A vehicle charges through copper strips let into a nylon block. Each strip needs a conductor from its back, through the nylon, to a cable lug.

- Current: 20 A for hours at a time.
- The strip's back lies 14.5 mm in front of the block's rear face. The hole between them is 10.2 mm in diameter.
- An M5 countersunk screw runs from the strip through this part and the lug to a nut with a spring washer.
- The lug's ring is 10 mm across and 0.8 thick.
- Clamping must not depend on the nylon, which creeps when warm.
- A bare steel bracket lies behind the block, its nearest edge 11 mm from the screw's axis. Keep at least 2 mm away from it.
- Quantity: 240 a year.

If the nylon were in the clamped stack, the joint would loosen as it creeps. The bush is therefore 14.6 mm long under its flange, 0.1 more than the depth to the strip. The screw squeezes strip, brass and lug, and the flange never touches the block.

It is turned from free-cutting brass bar and parted off, in one chucking. The body is 10 mm in diameter with a 5.5 bore for the M5 screw. That leaves 55 mm² of brass, so 20 A is under 0.4 A/mm². A 0.5 mm chamfer leads it into the 10.2 hole.

The flange is 16 across and 3 thick. The lug's whole ring lies on it, held clear of the nylon, and it stays 3 mm from the steel bracket.

The part in build123d (millimetres):

```python
"""Terminal bush. Carries the charge from the strip's back through the insulator to the lug"""

from build123d import *

CLEAR = {3: 3.4, 4: 4.5, 5: 5.5, 6: 6.6, 8: 9, 10: 11}
LEAD_IN = 0.5
CHARGE_T = 20
STRIP_T = 6
STRIP_PROUD = 0.5
TERMINAL_D, TERMINAL_FLANGE, TERMINAL_PLAY = 10, (16, 3), 0.1  # under its flange the bush is longer than the nylon behind the strip is thick, so that only metal is clamped


def turned(*profile, mode=Mode.ADD):
    """Revolves a closed (radius, z) outline about z."""
    with BuildSketch(Plane.XZ) as half:
        Polygon(*profile, align=None)
    revolve(half.sketch.moved(Location()), Axis.Z, mode=mode)


STRIP_Z = CHARGE_T + STRIP_PROUD - STRIP_T
TERMINAL_L = STRIP_Z + TERMINAL_PLAY

a, b, f, c = CLEAR[5] / 2, TERMINAL_D / 2, TERMINAL_FLANGE[0] / 2, LEAD_IN
with BuildPart() as bush:
    turned((a, -TERMINAL_FLANGE[1]), (f, -TERMINAL_FLANGE[1]), (f, 0), (b, 0), (b, TERMINAL_L - c), (b - c, TERMINAL_L), (a, TERMINAL_L))

result = bush.part
```
